Please stiffen the top of a slim machine leg. The leg is a steel tube, 60 × 80 mm with 8 mm walls, welded upright under a head plate 40 mm thick. Measure from the tube's axis at the plate's underside. The tube's 80 mm side lies along the direction of travel, so its faces are at ±40 mm, and the plate reaches ±170 mm that way. On one side an M16 thread for a beam bolt comes through the plate, 90 mm from the axis along the travel and 2 mm off the tube's middle.

In a hard stop the leg's foot, 1,470 mm below, drags with about 500 N along the travel. The joint must not nod. A folded cover surrounds the leg. Its inside is 204 mm from the axis at the top and closes in to 146 mm at 600 mm down. One piece goes on each side of the tube, 50 a year in all.

The drag puts 500 N × 1.47 m = 735 N·m into the joint. The tube could bear that at 18 MPa, but it would bend most just below the plate. A tall triangle on each side deepens the leg where the moment is greatest.

I laser-cut it from 9.5 mm S235, reaching 115 mm along the plate and 570 mm down the tube. At the plate the pair raises the second moment of area from 1.6e6 to about 24e6 mm⁴. The slope follows the falling moment and stays inside the cover, 155 mm from the axis at its widest.

The inner corner is cut off by 15 mm to clear the weld between tube and plate. Both tips end 12 mm blunt, so that the weld can run round them without burning a point away.

The M16 thread opens onto the top edge of one gusset, 50 mm from the tube's face. Leave the weld to the plate off there for 15 mm either way from the thread's centre, on both faces of the gusset, so that none runs into the thread.

The part in FreeCAD (millimetres):

```python
"""Gusset. The origin lies on the tube's face, 40 from its axis, at the plate's underside; y points away from the tube, z up."""

import FreeCAD as App
import Part
from FreeCAD import Vector

PLATE_10 = 9.53
GUSSET = (115, 570)


def make_gusset():
    reach, drop = GUSSET
    outline = [(0, -15), (0, -drop), (12, -drop), (reach, -12), (reach, 0), (15, 0)]
    points = [Vector(-PLATE_10 / 2, y, z) for y, z in outline]
    face = Part.Face(Part.makePolygon(points + points[:1]))
    return face.extrude(Vector(PLATE_10, 0, 0))


result = make_gusset()
Part.show(result)
```
